A drone stands on four legs that bend to absorb a landing. Each leg has two tubes in line; this is the upper one. It leans 16.5 degrees from the vertical, outward. Distances run down the leg from the floor of its socket.

- Socket: bore 28.1 mm, 36 mm deep, bonded, with one 4 mm blind rivet from the outboard side at 22 mm.
- Lower tube: 25 mm outside, its top end at 241 mm. It is bonded inside this one, with one 4 mm blind rivet from the same side at 271 mm.
- The skid's axis is at 634 mm. A hard landing pushes up there with 1.75 kN, vertically, and the leg must spring back.
- Outdoors; 800 a year.

The worst section is the socket's mouth. The skid is 598 mm further down the leg, which at 16.5 degrees is a lever of 170 mm, so 1.75 kN makes 297 N m.

A 28 x 1.4 mm tube has a section modulus of 741 mm³ and sees 401 MPa in bending. It must spring back, so the material is 7075-T6, which yields near 500 MPa; 6061 would stay bent.

The 1.4 mm wall leaves a 25.2 mm bore, so the lower tube slides in with 0.1 mm all round for adhesive. The tube is 301 mm long and overlaps the lower one by 60 mm, with the rivet in the middle of the lap.

It is sawn from tube and drilled 4.1 mm through one wall only. The upper hole lies on the compressed side, 14 mm inside the socket, and should be watched in a drop test.

The part in FreeCAD (millimetres):

```python
"""Upper leg. The stouter half of a leg, which the leg tube is bonded into; z runs up from the skid's axis."""

import math
import FreeCAD as App
import Part
from FreeCAD import Vector

ARM_Z = 668
RIVET_HOLE = 4.1
PLATE_T = 3
ROOT_H = 46  # between the plates
BODY_Z = ARM_Z - ROOT_H / 2 - PLATE_T
LEG_LEAN = 16.5
UPPER_LEG_D, UPPER_LEG_WALL, UPPER_LEG_END, LEG_LAP = 28, 1.4, 315, 60
FOOT_D = 42
SKID_Z = FOOT_D / 2
LEG_REACH = (BODY_Z - SKID_Z) / math.cos(math.radians(LEG_LEAN))
LEG_FLOOR = 14
LEG_RIVET = 36


def drill(shape, places, diameter, depth, along=Vector(0, 0, -1)):
    """Holes from each place along a direction."""
    return shape.cut([Part.makeCylinder(diameter / 2, depth, place, along) for place in places])


UPPER_LEG_FROM, UPPER_LEG_TO = LEG_REACH - UPPER_LEG_END, LEG_REACH - LEG_FLOOR
LAP_RIVET = UPPER_LEG_FROM + LEG_LAP / 2

base = Vector(0, 0, UPPER_LEG_FROM)
length = UPPER_LEG_TO - UPPER_LEG_FROM
leg = Part.makeCylinder(UPPER_LEG_D / 2, length, base)
leg = leg.cut(Part.makeCylinder(UPPER_LEG_D / 2 - UPPER_LEG_WALL, length, base))
leg = drill(leg, [Vector(0, 0, z) for z in (LAP_RIVET, LEG_REACH - LEG_RIVET)], RIVET_HOLE, UPPER_LEG_D, Vector(0, 1, 0))

result = leg
Part.show(result)
```
